Two motors sit back to back on plates above and below the end of a drone's 20 mm arm tube. The plates are held to the tube by clamp halves, and this one must also set the motors upright before the bolts are tightened. From the tube's axis, the upper plate's underside lies 15 mm up, with 3.4 mm holes 20 mm to either side for M3 bolts that run through to the lower plate; the opposite half begins 0.5 mm below the axis. The tube has a 3.1 mm hole in its top, on the part's centre plane. Motor screw heads come within 4.65 mm of that plane on one side. The bolts pull about 800 N each, the pair of rotors lifts 85 N, and 120 parts are needed a year.

Gripping the tube and clocking it are separate jobs here. Friction carries the load; a 3 mm dowel, pressed into a 2.98 mm hole through the middle, drops into the tube's hole and only sets the angle.

The half is milled from 7075-T6, 46 mm wide and 14.5 mm high. Its lower face stays 0.5 mm off the tube's axis, so the two halves never meet and the whole bolt pull reaches the tube. It is 8 mm thick along the tube, which leaves 0.65 mm to the motor's screw heads.

The crown over the tube is 5 mm, and the dowel hole takes 3 of its 8 mm width. I estimate about 200 MPa in a plain crown of this size. Over the 5 mm left beside the hole that becomes 200 x 8 / 5 = 320 MPa. 6061-T6 yields near 275 MPa, so it would be too weak by 45 MPa, and the crown might give locally. I therefore chose 7075-T6, which yields near 500 MPa, about 1.6 times the stress. The half's width lies along the grain, because a lasting pull across the grain can make this alloy crack by corrosion. This half should still be tested first, and the bolts must not be tightened further.

The model, in CadQuery:

```python
"""Pod saddle. The one half in each pod that carries the dowel, which sets the pod upright before it is clamped.

The tube's axis is the z axis, and up is +y: the upper plate's underside lies at y = 15.
Material: aluminium 7075-T6, with its grain along x.
"""

import cadquery as cq

M3_CLOSE = 3.2
PRESS = 0.02
TUBE_D = 20
CLAMP_GAP = 1
PIN_D = 3
POD_H = 15
POD_CLAMP_W = 46
POD_CLAMP_T = 8
POD_PITCH = 40

width = POD_CLAMP_W
height = POD_H
thickness = POD_CLAMP_T
pitch = POD_PITCH
hole = M3_CLOSE

tube = cq.Workplane("XY").circle(TUBE_D / 2).extrude(thickness, both=True)

half = (
    cq.Workplane("XY", origin=(0, (height + CLAMP_GAP / 2) / 2, 0))
    .box(width, height - CLAMP_GAP / 2, thickness)
    .edges("|Z")
    .fillet(1)
    .cut(tube)
    .copyWorkplane(cq.Workplane("ZX", origin=(0, height, 0)))
    .pushPoints([(0, -pitch / 2), (0, pitch / 2)])
    .hole(hole)
    .pushPoints([(0, 0)])
    .hole(PIN_D - PRESS)
)

result = half
```
